This end shield closes the drive end of a flameproof motor, holds a shaft bearing and bolts flat to a reducer by an IEC 63 B5 face: 140 mm across, 95 x 3 mm spigot, four 10 mm holes on 115 mm at 45°, with M8 nuts tightened from behind by ring spanner. Behind that face, the motor frame ends at 25 mm with an 86 mm bore, chamfered 0.5 mm, and four M5 threads on a 106 mm circle, 28° above and below the horizontal; a 35 x 11 mm bearing lies from 22 to 33 mm, a 14 mm shaft passes through with a 24 x 7 mm seal, and the winding, 51 mm inside and 73 mm outside, reaches forward to 27 mm. Explosions inside reach 15 bar, flame joints must be at least 12.5 mm long with gaps of 0.2 mm at most, and we build 5,000 motors a year.

Explosion pressure pushes the shield off with 1.5 MPa x 5,810 mm² = 8.7 kN, or 2.2 kN on each of four M5 screws. Cast iron takes this, and sand casting needs only a pattern where a die this size would cost far more at 5,000 a year. The joints and seats are turned afterwards.

- **Frame joint:** a 15 mm spigot with 0.05 mm play keeps 14 mm of flame path after both chamfers.
- **Shaft joint:** a 14.2 mm bore, 13 mm long, is 0.2 mm wider than the shaft, the most permitted.
- **Depth:** the centre is faced 1 mm back. Seal 7, flame path 13 and relief 1 mm then put the bearing's seat at 22 mm.
- **Winding:** the spigot is bored to 79 mm, 3 mm clear all round.
- **Screws:** counterbores 6 mm deep sink the 5 mm heads below the mounting face, so the reducer seats flat.
- **Nuts:** 21 mm spot faces give the spanner room and leave 6.5 mm of flange.

The model, in CadQuery:

```python
"""Flange shield."""

from math import cos, radians, sin
import cadquery as cq

SAND_STOCK = 2
SAND_DRAFT = 1.5
SPIGOT_PLAY = 0.05
LEAD_IN = 0.5
CLEAR = {4: 4.5, 5: 5.5, 8: 9}
SINK_D, SINK_DEEP = 9.5, 6  # counterbore for M5 socket screws
BREAK = 0.4  # chamfer on cut edges that a hand meets
MOTOR_BEARING = (15, 35, 11)
MOTOR_SEAL = (14, 24, 7)
B5_D = 140
B5_CIRCLE = 115
B5_HOLE = 10
B5_SPIGOT = 95
B5_HIGH = 3
B5_THICK = 8
NUT_SEAT = 6.5
SPANNER_D = 21
INPUT_X = -65
FRAME_X = -147
FRAME_HALF = 57
BODY_R = 48
FIN_R = 57
LUG_ANGLE = 28
LUG_WIDE = 11
FRONT_LUG_R = 53
FLAME_LONG, FLAME_GAP, SHIELD_SPIGOT, SHIELD_IN_R, SHIELD_HUB_R, SHIELD_RELIEF = 13, 0.2, 15, 37.5, 21.5, (28, 1)  # IEC 60079-1 asks for 12.5
FRONT_REGISTER = 86
FRONT_JOINT, FRONT_MOUTH = FRAME_X + FRAME_HALF - INPUT_X, -1
FRONT_SEAT = FRONT_MOUTH - MOTOR_SEAL[2] - FLAME_LONG - SHIELD_RELIEF[1]
HEAD_RADII = (25.5, 36.5)


def polar(r, angle):
    return r * cos(radians(angle)), r * sin(radians(angle))


def four(circle, start=45):
    return [polar(circle / 2, start + 90 * k) for k in range(4)]


def mirrored(angle):
    return angle, 180 - angle, 180 + angle, -angle


LUG_ANGLES = mirrored(LUG_ANGLE)


def outline(points):
    """A face through points (u, v), or (u, v, radius) for a rounded corner."""
    sketch = cq.Sketch().polygon([p[:2] for p in [*points, points[0]]])
    for u, v, radius in (p for p in points if len(p) == 3):
        sketch = sketch.vertices(cq.selectors.NearestToPointSelector((u, v, 0))).fillet(radius).reset()
    return sketch


def turned(points):
    """An outline (r, z) revolved about z."""
    return cq.Workplane("XZ").placeSketch(outline(points)).revolve(360, (0, 0, 0), (0, 1, 0))


def round_bar(points):
    """All that lies between a contour (r, z) and the axis."""
    return turned([(0, points[0][1]), *points, (0, points[-1][1])])


def lugs(r, high, grow=0):
    """Four round-ended lugs for screws at a radius."""
    back = cq.Plane(origin=(0, 0, -B5_THICK), xDir=(1, 0, 0), normal=(0, 0, -1))
    wide = LUG_WIDE + 2 * grow
    bars = [cq.Workplane(back).slot2D(2 * r + wide, wide, angle).extrude(high, taper=SAND_DRAFT) for angle in LUG_ANGLES[:2]]
    return bars[0].union(bars[1])


def shield_bore(seat, long):
    """From the inside outward: bearing seat, relief for the inner ring and flame path."""
    bearing, flame, floor = MOTOR_BEARING[1] / 2, (MOTOR_SEAL[0] + FLAME_GAP) / 2, seat + SHIELD_RELIEF[1]
    # the flame path runs round the shaft
    return [(bearing + LEAD_IN, seat - long), (bearing, seat - long + LEAD_IN), (bearing, seat), (SHIELD_RELIEF[0] / 2, seat), (SHIELD_RELIEF[0] / 2, floor),
            (flame, floor), (flame, floor + FLAME_LONG + 1)]


def seal_bore(mouth):
    r = MOTOR_SEAL[1] / 2
    return [(r + LEAD_IN, mouth), (r, mouth - LEAD_IN), (r, mouth - MOTOR_SEAL[2]), (MOTOR_SEAL[0] / 2 - 0.5, mouth - MOTOR_SEAL[2])]


def shield_spigot(joint, register):
    r = (register - SPIGOT_PLAY) / 2
    return [(r - LEAD_IN, joint - SHIELD_SPIGOT), (r, joint - SHIELD_SPIGOT + LEAD_IN), (r, joint), (FIN_R + 4, joint)]


def machine_shield(body, joint, register, bore, mouth):
    for profile in (bore, seal_bore(mouth)):
        body = body.cut(round_bar(profile))
    return body.cut(turned([*shield_spigot(joint, register), (FIN_R + 4, joint - SHIELD_SPIGOT)]))


FRONT_BORE = shield_bore(FRONT_SEAT, MOTOR_BEARING[2] + 1)


def shield_inside(joint, register, bore, floor):
    """A shield's inner side as cast, from the axis to the joint face."""
    hub, seat, end, rough = bore[0][1], bore[2][1] - SAND_STOCK, joint - SHIELD_SPIGOT, MOTOR_BEARING[1] / 2 - SAND_STOCK
    return [(0, seat), (rough - 0.5, seat, 2), (rough, hub), (SHIELD_HUB_R, hub, 1.5), (SHIELD_HUB_R + 1, floor, 3), (SHIELD_IN_R - 1, floor, 3), (SHIELD_IN_R, end),
            (register / 2 + SAND_STOCK - 0.5, end), (register / 2 + SAND_STOCK, joint - SAND_STOCK, 2)]


def flange_shield_casting():
    rim, spigot, joint = B5_D / 2 + SAND_STOCK, B5_SPIGOT / 2, FRONT_JOINT - SAND_STOCK
    shield = turned([*shield_inside(FRONT_JOINT, FRONT_REGISTER, FRONT_BORE, -B5_THICK), (BODY_R - 0.5, joint), (BODY_R, -B5_THICK, 1.5), (rim - 0.3, -B5_THICK), (rim, SAND_STOCK),
                     (spigot + 3, SAND_STOCK, 2), (spigot + 2, B5_HIGH + SAND_STOCK), (spigot - 6, B5_HIGH + SAND_STOCK), (spigot - 9, SAND_STOCK), (0, SAND_STOCK)])
    middle = cq.Workplane("XY").circle(BODY_R - 2).extrude(2 * joint)
    return shield.union(lugs(FRONT_LUG_R, -B5_THICK - joint, 0.5).cut(middle))


HEAD_ROOM = [(HEAD_RADII[1] + 3, FRONT_JOINT - SHIELD_SPIGOT), (HEAD_RADII[1] + 3, FRONT_JOINT - 3), (HEAD_RADII[1], FRONT_JOINT + 3)]  # clears the winding
B5_RECESS_FACE = [(B5_SPIGOT / 2 - 4, B5_HIGH), (B5_SPIGOT / 2 - 8, FRONT_MOUTH)]
B5_FACE = [((B5_SPIGOT - SPIGOT_PLAY) / 2 - LEAD_IN, B5_HIGH), ((B5_SPIGOT - SPIGOT_PLAY) / 2, B5_HIGH - LEAD_IN), ((B5_SPIGOT - SPIGOT_PLAY) / 2, 0),
           (B5_D / 2 - LEAD_IN, 0), (B5_D / 2, -LEAD_IN), (B5_D / 2, -B5_THICK - 1)]
B5_BACK_EDGE = [(B5_D / 2 - BREAK - 1, -B5_THICK - 1), (B5_D / 2 + BREAK, 2 * BREAK - B5_THICK)]

casting = flange_shield_casting()
shield = casting.cut(turned([(0, 10), (0, FRONT_MOUTH), *B5_RECESS_FACE[::-1], *B5_FACE, (B5_D, -B5_THICK - 1), (B5_D, 10)]))
shield = shield.cut(turned([*B5_BACK_EDGE, (B5_D, -B5_THICK - 1)]))
shield = machine_shield(shield, FRONT_JOINT, FRONT_REGISTER, FRONT_BORE, FRONT_MOUTH)
shield = shield.cut(turned([*HEAD_ROOM, (HEAD_RADII[1], HEAD_ROOM[0][1])]))

# room for a ring spanner
shield = shield.cut(cq.Workplane("XY", origin=(0, 0, -NUT_SEAT)).pushPoints(four(B5_CIRCLE)).circle(SPANNER_D / 2).extrude(FRONT_JOINT))
shield = (
    shield.copyWorkplane(cq.Workplane("XY"))
    .pushPoints(four(B5_CIRCLE))
    .cskHole(B5_HOLE, B5_HOLE + 2 * BREAK, 90)
)
shield = (
    shield.copyWorkplane(cq.Workplane("XY"))
    .pushPoints([polar(FRONT_LUG_R, angle) for angle in LUG_ANGLES])
    .cboreHole(CLEAR[5], SINK_D, SINK_DEEP)
)

result = shield
```
